Under the powder hopper of a spraying drone a flat slide moves to and fro and meters the dose. It lies in a well 152 mm long and 77.2 mm wide, whose two front corners are cut off by 3 mm. Datum: the well's rear wall, on the centre line. Below is a thin anodised aluminium floor with drop slots 10 mm long, the first row centred at 9.5 mm. Above is a like cover with filling windows 11 mm long, the first row at 29.5 mm. Both have four rows at 32 mm pitch, in two columns 38 mm apart, 29 mm wide. In both columns the floor is also notched at its ends, from the rear wall into the first drop slots and over the last 8 mm in front, so that powder pushed by the slide's ends falls out. The cover rests on the slide. A peg, 6 × 3 mm, stands at 60 mm in the front position and pulls the slide back by 18 mm, 90 times a minute. We need at least 3 g/s of dry powder of 0.83 g/ml, and no open path at any position. 30 a year.

The dose is the volume of the holes, so I start there. Eight pockets of 8 × 29 mm in a 1.5 mm sheet hold 2.8 ml. At 1.5 strokes a second and 0.83 g/ml that is a little over 3.4 g/s.

Pocket length also decides the sealing. A window's rear edge and its drop slot's front edge are 9.5 mm apart, so an 8 mm pocket never touches both. In front the first pockets are centred at 28 mm, inside the windows; 18 mm back, at 10 mm, they lie inside the slots.

The slide is 132 × 76.4 mm. With its stroke that leaves 1 mm at each end of the well and 0.4 mm at each side. Corners of 4 mm radius pass the well's cut corners; square ones would hit them. The peg's slot has 0.3 mm of play. Acetal runs dry on anodised aluminium, and a flat sheet of it is simply laser-cut.

The part in build123d (millimetres):

```python
"""Dosing slide. The origin lies on the centre line, 82 mm in front of the well's rear wall; x points forward, and the underside is at z = 0."""

from build123d import *

RUN = 0.3  # play of the peg in its slot
LANE_Y = 19
SLIDE_T = 1.5
DOSE_ROWS, DOSE_PITCH, DOSE_W = 4, 32, 29
POCKET = (-54, 8)
SLIDE = (132, 76.4)
SLIDE_X = 3
PEG, PEG_X = (6, 3), -22
CUT = Mode.SUBTRACT


def dose_holes(x, length):
    with BuildSketch() as holes:
        with Locations((x + (DOSE_ROWS - 1) * DOSE_PITCH / 2, 0)):
            with GridLocations(DOSE_PITCH, 2 * LANE_Y, DOSE_ROWS, 2):
                RectangleRounded(length, DOSE_W, 1)
    return holes.sketch


# Drawn forward, with its pockets under the cover's windows
with BuildPart() as slide:
    with BuildSketch():
        with Locations((SLIDE_X, 0)):
            RectangleRounded(*SLIDE, 4)
        add(dose_holes(*POCKET), mode=CUT)
        with Locations((PEG_X, 0)):
            SlotOverall(PEG[0] + RUN, PEG[1] + RUN, mode=CUT)
    extrude(amount=SLIDE_T)

result = slide.part
```
